Round each side brush of a floor scrubber hangs a rubber skirt that keeps the water in. It needs an inner clamp that presses it against its steel guard. All radii are from the brush's axis.

Neighbours:
- guard: 133 to 135 mm;
- skirt: 130 to 133 mm, spanning 88° to each side, with upright slots 5.5 mm wide so that it can be raised as the brush wears;
- three M5×10 screws from outside, at 0° and ±76°, 54 mm above the floor;
- the brush, which turns at radius 120 mm.

The screws must be loosened and tightened from outside only, as no hand reaches behind the skirt. The load is the clamping and the skirt's drag. Dirty water and detergent run over it daily. Yearly need: 600.

Loose nuts behind the rubber couldn't be held, so the clamp itself carries the threads. It is one curved strip, tapped M5 in three places.

I make it 2.5 mm thick, which gives about three turns of thread, enough to squeeze rubber. It lies between radii 127.5 and 130 mm, against the skirt. The screws' tips reach in to 125 mm and so clear the brush by 5 mm.

The strip is 18 mm high, centred on the screws, and spans the same 88° to each side as the skirt. That spreads the pressure between screws which stand some 170 mm apart.

The material is 304 stainless, left bare, since a coating would clog the threads and chip when the skirt is reset. The strip is laser cut flat with its holes, rolled to radius, then tapped.

The model, in CadQuery:

```python
"""Skirt strap."""

import cadquery as cq

GUARD_R = 133
GUARD_ARC = 88
SKIRT_Z = 54
SKIRT_SCREWS = (-76, 0, 76)

radius = GUARD_R - 5.5
t = 2.5
z0 = SKIRT_Z - 9
z1 = SKIRT_Z + 9
hole = 5

# A strip rolled about z, from one angle to another.
result = (
    cq.Workplane("XZ")
    .polyline([(radius, z0), (radius + t, z0), (radius + t, z1), (radius, z1)])
    .close()
    .revolve(2 * GUARD_ARC, (0, 0), (0, 1))
    .rotate((0, 0, 0), (0, 0, 1), -GUARD_ARC)
)

screw_hole = (
    cq.Workplane("YZ", origin=(radius - 1, 0, SKIRT_Z))
    .circle(hole / 2)
    .extrude(t + 2)
)
for angle in SKIRT_SCREWS:
    result = result.cut(screw_hole.rotate((0, 0, 0), (0, 0, 1), angle))
```
